- This cover closes the front end of a low transport robot and lets its safety scanner see out.
- Datum: centre of the end's arc, on the floor. Outer face at level 50: R498.5, with flat sides 820 mm apart; it leans in by 2.5°.
- Scanner: axis 450 mm ahead, head 70 mm across, levels 98 to 139, on a body 80 mm square, levels 44 to 98. It scans at level 124, 90° to each side. The cover slides on past it from the front.
- Fastening points, all M5: in the face at 18° each side, level 58; upright at x ±344, 314 mm ahead, level 109.
- Ledge below at level 50; upper cover at level 160, which grips a lip; its side edges slant from 218 mm ahead up to 266 mm.
- C-shaped corner lights between x 252 and 403, levels 55 to 156.
- One 22 mm stop button inside a C, at 40° and level 110, struck by hand.
- Yearly need: 2,000, for dry warehouses.

The scanner decides the shape. To see 90° to each side, its beam must leave along a line straight across the robot. So the slot is not a window in the skin but a trough cut straight across, its back 447 mm ahead of the datum and thus 3 mm behind the scanner's axis. It is 34 mm high at the back, from level 108 to 142, and opens by 3° above and below, which also lets the mould draw. A notch of 38 mm radius opens its floor and back round the 35 mm radius head, so the band slides on past it with 3 mm to spare at the sides. Above the head, the notch's top edge is at level 141.5, which leaves 2.5 mm. For this the slot reaches 18 mm above the beam but 16 mm below it: with 16 mm above as well, only 0.5 mm would be left over the head, and a moulding this wide can warp by more.

The part is moulded in V0 ABS with a 3.5 mm wall. The trough's walls stiffen the middle, and low ribs stiffen the skin beneath. The ribs leave the middle free for the scanner's body, whose front corners stand less than 2 mm behind the skin at level 98. Warp can use that up too, so the first mouldings must be tried on over a scanner. Two face screws hold the band, and an ear behind each corner takes the blow on the stop button. Each ear's slot closes on its screw when the band is pushed inward.

CAD program (build123d, mm):

```python
"""Front band, drawn as if it stood at the robot's rear: its outside looks to -Y, and +X is the robot's left.

The origin is on the floor under the robot's middle; the brief's datum, the centre of the end's arc, is at (0, -37, 0).
"""

from collections import namedtuple
from functools import cache
from math import acos, atan2, cos, degrees, hypot, radians, sin, sqrt, tan
from build123d import *

CUT, COMMON = Mode.SUBTRACT, Mode.INTERSECT
DOWN = (0, 0, -1)
RIGHT = (1, 0, 0)
AFT = (0, -1, 0)
SIDES = (-1, 1)
PITCH = {3: 0.5, 4: 0.7, 5: 0.8, 6: 1, 8: 1.25, 10: 1.5, 12: 1, 16: 1.5}  # M12 and M16 are fine threads
Drilling = namedtuple("Drilling", "kind d at along depth through sink")


def polar(radius, angle):
    return radius * cos(radians(angle)), radius * sin(radians(angle))


def shifted(points, origin, angle=0):
    c, s = polar(1, angle)
    return [(origin[0] + x * c - y * s, origin[1] + x * s + y * c) for x, y in points]


def facing(point, axis, x_dir=None):
    return Location(Plane(point, x_dir=x_dir, z_dir=axis))


def holes(kind, d, places, depth, through=False, sink=0):
    """Plain, tapped or reamed holes that enter at each place and run against its z axis."""
    return [Drilling(kind, d, tuple(p.position), tuple(-p.z_axis.direction), depth, through, sink) for p in places]


HALF_L, HALF_W, END_R, END_Y, CORNER_R, CORNER_Y = 547.5, 415, 500, 37, 30, 314  # each end is an arc about a point END_Y off the middle
SIDE_TOE = 0.7  # the sides close in toward the ends, so that the bands leave their mould
PAD_Z = 44
RIM_Z = 50
SHUT_OFF = 3
SKIN_INSET, SKIN_LEAN, SKIN_TOP, BROW_R, WALL, SEAM = 1.5, 2.5, 180, 14, 3.5, 0.4
BAND_TOP, BAND_FOOT_Y, BAND_HEAD_Y = 160, 255, 303
LIP_W = 480
LIP_T = 1.5
LIP_H = 5
BAND_RIB_W, BAND_RIB_H, BAND_RIB_X, CHEEK_FILLET = (1.4, 2), 7, (70, 120, 170), 2
BAND_GRIDS = (((70, 99, 128), 0, 28), ((70, 92), 5.5, 21))  # level ribs of the rear and of the front band: heights, first and last angle
EAR_REACH, EAR_W, EAR_T, EAR_L, EAR_H, EAR_POST = 75, 16, 2.2, 55, 18, 65  # an ear behind each corner of a band takes the blow on the stop button
SCREW_Z, BAND_SCREW_ANGLES = 58, (22.5, 18)  # the front band's screws stand between the casters
LIDAR_AT, SCAN_Z, SLOT_BACK_Y, SLOT_H, SLOT_DRAFT, SLOT_NOTCH_R = (0, 487), 124, 484, 34, 3, 38  # the lidar looks 90 degrees to each side through a slot in the front band
SLOT_Z = SCAN_Z + 1  # the slot's middle lies over the beam, so that its top clears the lidar's head
LIGHT_X, LIGHT_Z = (252, 382, 403), (55, 70, 136, 156)  # arm tips and both edges of the bar; edges of the two arms
LENS_ANGLE = 42
STOP_AT = (40, 110)
STOP_D = 22
TOP_Z = 195
Caster = namedtuple("Caster", "x y d width trail height plate well")
REAR_CASTER = Caster(294, -295, 80, 74, 35, 100, 96, 172)
BRIDGE_T = 10
REAR_ARC = Pos(0, -END_Y)
BRIDGES = [Pos(s * REAR_CASTER.x, REAR_CASTER.y, REAR_CASTER.height) * Rot(Z=LENS_ANGLE * s) for s in SIDES]
REAR_EARS = [Pos((bridge * Pos(0, -EAR_REACH, BRIDGE_T)).position) for bridge in BRIDGES]
BAND_EARS = (REAR_EARS, [Pos(p.position.X, p.position.Y, PAD_Z + EAR_POST) for p in REAR_EARS])  # they lie on the caster bridges at the rear, and on posts in front


def skin_inset(z):
    return SKIN_INSET + (z - RIM_Z) * tan(radians(SKIN_LEAN))


def on_end(angle, z):
    """A place on the rear band's outside, its z axis pointing out."""
    return REAR_ARC * Rot(Z=angle) * Pos(0, skin_inset(z) - END_R, z) * Rot(X=90 - SKIN_LEAN)


BAND_SCREWS = [[on_end(s * angle, SCREW_Z) for s in SIDES] for angle in BAND_SCREW_ANGLES]


def block(w, l, z0, z1, at=((0, 0),), mode=Mode.ADD, plane=Plane.XY):
    with Locations(*[plane.location * Pos(x, y, (z0 + z1) / 2) for x, y in at]):
        Box(w, l, abs(z1 - z0), mode=mode)


def outline(corners, plane=Plane.XY):
    """A polygon; a third number rounds that corner."""
    with BuildSketch() as shape:
        with BuildLine():
            Polyline(*[c[:2] for c in corners], close=True)
        make_face()
        for x, y, radius in [c for c in corners if len(c) == 3]:
            fillet(shape.vertices().sort_by_distance((x, y, 0))[0], radius)
    face = shape.face()
    return plane * (face if face.normal_at().Z > 0 else -face)


def rounded(w, l, radius, place=Location()):
    with BuildSketch() as shape:
        RectangleRounded(w, l, radius)
    return place * shape.face()


def turned(profile, mode=Mode.ADD):
    revolve(outline(profile, Plane.XZ), Axis.Z, mode=mode)


def drill_depth(hole):
    """How deep the drill's full diameter goes under a blind thread or a blind reamed hole."""
    return hole.depth + {"tap": 2.5 * PITCH.get(hole.d, 0), "ream": 0.5, "plain": 0}[hole.kind]


def drill_size(hole):
    return round(hole.d - {"tap": PITCH.get(hole.d, 0) - 0.01, "ream": 0.2 if hole.d <= 13 else 0.5, "plain": 0}[hole.kind], 1)


@cache
def hole_shape(hole):
    r, core, over = hole.d / 2, drill_size(hole) / 2, 0.3
    mouth = [(hole.sink / 2, over), (hole.sink / 2, 0), (r, r - hole.sink / 2)] if hole.sink else [(r, over)]
    step = [(core, -hole.depth), (core, -drill_depth(hole))] if hole.kind != "plain" else []
    end = [(r, -hole.depth - over), (0, -hole.depth - over)] if hole.through else [(r, -hole.depth), *step, (0, -drill_depth(hole) - 0.6 * core)]
    with BuildPart() as cutter:
        turned([(0, over), *mouth, *end])
    return cutter.part


def drilled(table):
    add([facing(h.at, -Vector(h.along)) * hole_shape(h._replace(at=None, along=None)) for h in table], mode=CUT)


def plan(inset, z, angle=SIDE_TOE):
    """The body from above: two round ends and two flat sides, which leave the corners at that angle."""
    half, toe = HALF_W - inset + CORNER_Y * (tan(radians(angle)) - tan(radians(SIDE_TOE))), 600 * tan(radians(angle))
    with BuildSketch() as shape:
        SlotCenterToCenter(2 * END_Y, 2 * (END_R - inset), rotation=90)
        Polygon((half, 0), (half - toe, 600), (toe - half, 600), (-half, 0), (toe - half, -600), (half - toe, -600), align=None, mode=COMMON)
        fillet([v for v in shape.vertices() if abs(v.Y) > 1], CORNER_R - inset)
    return Pos(Z=z) * shape.face()


@cache
def skin(depth):
    """All that lies more than depth inside the covers' outer face."""
    start = RIM_Z - 30
    with BuildPart() as body:
        extrude(plan(skin_inset(start) + depth, start), SKIN_TOP - depth - start, taper=SKIN_LEAN)
        block(1000, 600, 0, 200, [(0, 300 - SEAM)], CUT)
        fillet([e for e in body.edges().group_by(Axis.Z)[-1] if e.center().Y < -1], BROW_R - depth)
    return body.part


def end_radius(depth, z):
    """A point that far under the outer face of a round end: its radius, and its height."""
    return END_R - skin_inset(z) - depth, z


def round_the_end(corners, first, last):
    """A section of radii and heights, swept between these angles off the middle of the rear end."""
    with BuildPart() as swept:
        revolve(REAR_ARC * Rot(Z=first - 90) * outline(corners, Plane.XZ), REAR_ARC.z_axis, last - first)
    return swept.part


def band_zone(gap):
    """The part of the rear end that the band takes."""
    slope = (BAND_HEAD_Y - BAND_FOOT_Y) / (BAND_TOP - RIM_Z)
    corners = [(-600, 0), (gap - BAND_FOOT_Y + slope * RIM_Z, 0), (gap - BAND_HEAD_Y, BAND_TOP + gap, 12), (-600, BAND_TOP + gap)]
    with BuildPart() as zone:
        extrude(outline(corners, Plane.YZ), 500, both=True)
    return zone.part


def light_corners():
    """The C of the right rear light as seen from behind: x, z, and which way the C lies from that corner."""
    (tip, inner, outer), (z0, z1, z2, z3) = LIGHT_X, LIGHT_Z
    upright = [(tip, z0, 1, 1), (outer, z0, -1, 1), (outer, z3, -1, -1), (tip, z3, 1, -1), (tip, z2, 1, 1), (inner, z2, 1, 1), (inner, z1, 1, -1), (tip, z1, 1, -1)]
    return [(x + skin_inset(z0) - skin_inset(z), z, sx, sz) for x, z, sx, sz in upright]


def light_windows():
    """Both windows, drafted along the band's draw."""
    stretch, sections = 1 / cos(radians(LENS_ANGLE)), []
    for reach, grow in ((END_R - 45, -0.55), (END_R + 25, 0.55)):
        corners = [((x - sx * grow) * stretch, z - sz * grow, abs(r + grow)) for (x, z, sx, sz), r in zip(light_corners(), (2, 9, 9, 10, 2, -5, -5, 4))]
        sections.append(outline(corners, Plane(REAR_ARC * Pos(Y=-reach * stretch) * Rot(Z=LENS_ANGLE) * Rot(X=90))))
    with BuildPart() as windows:
        loft(sections, ruled=True)
        mirror(about=Plane.YZ)
    return windows.part


def scanning_slot(wall=0):
    """It runs straight across the front band, behind the lidar's axis."""
    back, front = SLOT_BACK_Y - wall, HALF_L
    near, far = [SLOT_H / 2 + wall + (y - SLOT_BACK_Y) * tan(radians(SLOT_DRAFT)) for y in (back, front)]
    with BuildPart() as slot:
        extrude(outline([(-front, SLOT_Z - far), (-back, SLOT_Z - near, 1.5 + wall), (-back, SLOT_Z + near, 1.5 + wall), (-front, SLOT_Z + far)], Plane.YZ), LIGHT_X[0], both=True)
    return slot.part


def lidar_notch():
    """Opens the slot's floor and back, so that the band slides on round the lidar's head."""
    with BuildPart() as notch:
        shape = round_hull((0, -LIDAR_AT[1], SLOT_NOTCH_R), (0, 40 - LIDAR_AT[1], SLOT_NOTCH_R + 2))
        extrude(Pos(Z=SLOT_Z + SLOT_H) * shape, 2 * SLOT_H, dir=DOWN)
        lintel = Pos(0, -SLOT_BACK_Y, SLOT_Z + SLOT_H / 2 - 0.5) * Rot(X=SLOT_DRAFT)
        block(200, 200, 0, SLOT_H, mode=CUT, plane=Plane(lintel))
    return notch.part


STOP_HOLE = holes("plain", STOP_D + 0.5, [on_end(*STOP_AT)], WALL, True)  # IEC 60947-5-1 hole


def band_ribs(heights, first, last):
    """A grid behind each half of a band, between these angles; it stands along the draw."""
    (tip, root), low, high = [w / 2 for w in BAND_RIB_W], heights[0], heights[-1]
    with BuildPart() as ribs:
        for x in BAND_RIB_X:
            wall_y = -END_Y - sqrt(end_radius(WALL, low)[0] ** 2 - x ** 2)
            extrude(Pos(x, wall_y, low) * outline([(-root, -2), (root, -2), (tip, 2 * BAND_RIB_H), (-tip, 2 * BAND_RIB_H)]), high - low)
        add(round_the_end([end_radius(*c) for c in ((WALL - 1, low), (WALL - 1, high), (WALL + BAND_RIB_H - 1, high), (WALL + BAND_RIB_H - 1, low))], first, last), mode=COMMON)
        for z in heights:
            add(round_the_end([end_radius(*c) for c in ((WALL - 1, z - root), (WALL - 1, z + root), (WALL + BAND_RIB_H, z + tip), (WALL + BAND_RIB_H, z - tip))], 0, last))
        if first:
            x = END_R * sin(radians(first))
            extrude(outline([(0, -HALF_L), (x, -HALF_L), (x + 8, -END_R), (0, -END_R)]), BAND_TOP, mode=CUT)
        mirror(about=Plane.YZ)
    return ribs.part


def band_ear():
    """A channel along the draw. Its slot is open toward the robot's middle, so that a push on the band bears on the screw."""
    half = EAR_W / 2
    with BuildPart() as trough:
        extrude(outline([(1.4 - half, half), (half - 1.4, half), (half - 2, -EAR_L), (2 - half, -EAR_L)]), EAR_H)
        extrude(outline([(half, EAR_T), (-half, EAR_T), (-EAR_L, EAR_T + 0.5), (-EAR_L, EAR_H), (half, EAR_H)], Plane.YZ), EAR_W, both=True, mode=COMMON)
    with BuildPart() as ear:
        extrude(outline([(-half, half), (half, half), (half + 0.6, -EAR_L), (-half - 0.6, -EAR_L)]), EAR_H, both=True)
        side = [(half, 0.8), (half - 3, 0), (-5, 0), (-EAR_L, -0.5), (-EAR_L, EAR_H), (half, EAR_T + 1)]
        extrude(outline(side, Plane.YZ), EAR_W, both=True, mode=COMMON)
        add(trough.part, mode=CUT)
        extrude(round_hull((0, 0, 2.8), (0, EAR_W, 3.6)), EAR_H, both=True, mode=CUT)
    return ear.part


def band_outside(end):
    """A band before it is hollowed, with its windows; its screw holes stand along the draw."""
    drafted_edges = outline([(400, RIM_Z - 1), (520, RIM_Z + 1.8), (520, BAND_TOP - 1.1), (400, BAND_TOP + 1.7)], Plane.XZ)
    slots = [rounded(6.6, 5.6, 2.7, facing((place * Pos(Z=-WALL / 2)).position + Vector(0, 4), AFT, RIGHT)) for place in BAND_SCREWS[end]]
    with BuildPart() as band:
        add(skin(0))
        add(band_zone(0), mode=COMMON)
        revolve(REAR_ARC * drafted_edges, REAR_ARC.z_axis, mode=COMMON)
        block(14, WALL, RIM_Z + SEAM, RIM_Z + 2.5, [(0, SKIN_INSET + 0.4 + WALL / 2 - END_R - END_Y)])  # takes the gate
        add(light_windows(), mode=CUT)
        extrude(slots, 8, taper=-1, mode=CUT)
    return band.part


def band_inside():
    """Its sides open toward a band's tips, so that the mould's halves shut on each other at a slant."""
    start = RIM_Z - 30
    with BuildPart() as room:
        extrude(plan(skin_inset(start) + WALL, start, SHUT_OFF), TOP_Z, taper=SKIN_LEAN)
    return room.part


def band_hollow(recess):
    with BuildPart() as hollow:
        add(band_inside())
        add(recess(WALL), mode=CUT)
        fillet(hollow.edges(Select.NEW), CHEEK_FILLET)
    return hollow.part


def band_fittings(end):
    """Lip, ribs and ears."""
    with BuildPart() as lip:
        block(LIP_W, 200, BAND_TOP - 3, BAND_TOP + LIP_H, [(0, -END_R)])
        add(band_inside(), mode=COMMON)
        add(skin(WALL + LIP_T), mode=CUT)
    with BuildPart() as ears:
        add([place * band_ear() for place in BAND_EARS[end]])
        add(skin(WALL / 2), mode=COMMON)
    return [lip.part, band_ribs(*BAND_GRIDS[end]), ears.part]


def band_moulding(end, recess, *openings):
    with BuildPart() as band:
        add(band_outside(end))
        add(band_hollow(recess), mode=CUT)
        add(band_fittings(end))
        add([recess(), *openings], mode=CUT)
    return band.part


def round_hull(*circles):
    """The outline drawn tight round circles (x, y, radius), listed anticlockwise."""
    spans = []
    for (x0, y0, r0), (x1, y1, r1) in zip(circles, [*circles[1:], circles[0]]):
        angle = degrees(atan2(y1 - y0, x1 - x0) - acos((r0 - r1) / hypot(x1 - x0, y1 - y0)))
        spans.append((angle, *shifted([polar(r0, angle)], (x0, y0)), *shifted([polar(r1, angle)], (x1, y1))))
    with BuildSketch() as shape:
        with BuildLine():
            for k, (x, y, r) in enumerate(circles):
                CenterArc((x, y), r, spans[k - 1][0], (spans[k][0] - spans[k - 1][0]) % 360)
                Line(*spans[k][1:])
        make_face()
    return shape.face()


with BuildPart() as band:
    add(band_moulding(1, scanning_slot, lidar_notch()))
    drilled(STOP_HOLE)

result = band.part
```
